The front electronics of a small mobile robot need a shelf. Origin: robot centre, on the shelf's underside; front toward -y.

It rests on two frame ledges with M4 threads at (±116, -118) and (±116, -154). On top of it, all with M3 screws:
- lidar at (0, -195), holes on a 52 mm square
- sonar controller: (-98, -165) and (-38, -165)
- loudspeaker, 50 across, at (-162, -150), sounding downward: (-141.5, -129.5) and (-182.5, -170.5)
- control board, on posts: x = 49 and 151, y = -202 and -138

Eight thin sonar leads go down at (-68, -212).

The outer shell's inside is at y = -248, with rounded corners. It wants support beside the camera, at M4 inserts at (±96, -239). The camera's housing comes in to y = -240 between x = ±60. Lift rods with 28 mm ends come down to this level at (±78, -78). Light units, indoor use, 300 a year.

A flat sheet is enough for units this light. I take 3 mm 5052 aluminium, laser cut and anodised; bends would only get in the way of the leads.

The shelf runs from y = -108 to -230 and is 400 mm wide. That keeps it 16 mm from the lift rods' ends and 10 mm from the camera's housing. Its front corners are rounded with 60 mm to follow the shell.

Two ears, 28 mm wide, reach on to y = -246 on either side of the camera and hold the shell there. Their holes are 5 mm for M4 screws, since a formed shell varies.

The units are screwed on from above with the shelf already in the robot, where nobody can hold a nut below. So their holes take clinch nuts, and the board's take pressed-in standoffs; these holes are drilled to size. The leads have an opening of 56 x 18 mm, and thirteen 6 mm holes let the speaker's sound through.

The part in FreeCAD (millimetres):

```python
"""Front tray."""

import math
import FreeCAD as App
import Part
from FreeCAD import Vector

BASE = 500
WALL, DRAFT = 3, 1  # draft on the upright walls
SEAM = 214
LIDAR_Y = -195
BLOCK = 16
BLOCK_HOLE = 10
BLOCK_ALONG = 96
FRAME_X = 104
TRAY_Z = 132
TRAY_T = 3
FRONT_TRAY = (400, 108, 230)
TRAY_EAR = (28, 246)  # width and reach; two ears of the front tray hold the shell beside the camera
BOARD_EDGE = 4
CONTROL_BOARD, CONTROL_AT = (110, 72), (100, -170)
SONAR_BOX, SONAR_BOX_AT = (48, 50, 20), (-68, -165)
SPEAKER_D, SPEAKER_AT = 50, (-162, -150)
EAR = 12
CLEAR = {3: 3.4, 4: 4.5, 5: 5.5, 6: 6.6, 8: 9}
CLINCH = {3: (4.2, 6.3, 1.5), 4: (5.4, 7.9, 2), 5: (6.4, 8.7, 2), 6: (8.7, 11, 4)}  # hole, body, height
SLOPE = math.tan(math.radians(DRAFT))
SIDES = (1, -1)  # left, right


def square(a, b):
    return [(sx * a, sy * b) for sy in (-1, 1) for sx in SIDES]


def ring(d, angles):
    return [(d / 2 * math.cos(math.radians(a)), d / 2 * math.sin(math.radians(a))) for a in angles]


def moved(points, x, y):
    return [(x + u, y + v) for u, v in points]


def ear_holes(size):
    """Fixing holes in the ears of a bought case."""
    return [(s * (size[0] / 2 + EAR / 2), 0) for s in SIDES]


def board_holes(size):
    return square(size[0] / 2 - BOARD_EDGE, size[1] / 2 - BOARD_EDGE)


def half_width(z):
    """The skin's half width at height z."""
    return BASE / 2 + (SEAM - z) * SLOPE


LEDGE_X = FRAME_X + 12
TRAY_YS = (118, 154)
FRONT_TRAY_SCREWS = [(s * LEDGE_X, -y) for s in SIDES for y in TRAY_YS]
EAR_SCREWS = [(s * BLOCK_ALONG, WALL - half_width(TRAY_Z - BLOCK) + BLOCK_HOLE) for s in SIDES]
LIDAR_HOLES = square(26, 26)
SPEAKER_HOLES = ring(SPEAKER_D + 8, (45, 225))
FRONT_UNIT_SCREWS = moved(LIDAR_HOLES, 0, LIDAR_Y) + moved(ear_holes(SONAR_BOX), *SONAR_BOX_AT) + moved(SPEAKER_HOLES, *SPEAKER_AT)
CONTROL_POSTS = moved(board_holes(CONTROL_BOARD), *CONTROL_AT)
SONAR_WAY = (SONAR_BOX_AT[0], -212)


def upright_edges(shape):
    return [e for e in shape.Edges if e.BoundBox.ZLength > TRAY_T / 2]


def pad(w, l, r, at):
    """A plate with rounded corners, centred at the point."""
    box = Part.makeBox(w, l, TRAY_T, Vector(at[0] - w / 2, at[1] - l / 2, 0))
    return box.makeFillet(r, upright_edges(box))


def holes(d, at):
    return [Part.makeCylinder(d / 2, TRAY_T, Vector(x, y, 0)) for x, y in at]


def make_front_tray():
    x, near, far = FRONT_TRAY[0] / 2, -FRONT_TRAY[1], -FRONT_TRAY[2]
    tray = Part.makeBox(2 * x, near - far, TRAY_T, Vector(-x, far, 0))
    middle = (near + far) / 2
    tray = tray.makeFillet(5, [e for e in upright_edges(tray) if e.CenterOfMass.y > middle])
    tray = tray.makeFillet(60, [e for e in upright_edges(tray) if e.CenterOfMass.y < far + 0.01])
    ears = [pad(TRAY_EAR[0], 2 * (TRAY_EAR[1] + far), 6, (u, far)) for u, _ in EAR_SCREWS]
    tray = tray.multiFuse(ears).removeSplitter()

    cuts = holes(5, EAR_SCREWS)  # M4, with room for the formed shell
    cuts.append(pad(56, 18, 6, SONAR_WAY))
    cuts += holes(6, moved([(0, 0), *ring(20, range(0, 360, 60)), *ring(35, range(30, 360, 60))], *SPEAKER_AT))  # grille
    cuts += holes(CLEAR[4], FRONT_TRAY_SCREWS)
    cuts += holes(CLINCH[3][0], FRONT_UNIT_SCREWS + CONTROL_POSTS)
    return tray.cut(cuts)


result = make_front_tray()
Part.show(result)
```
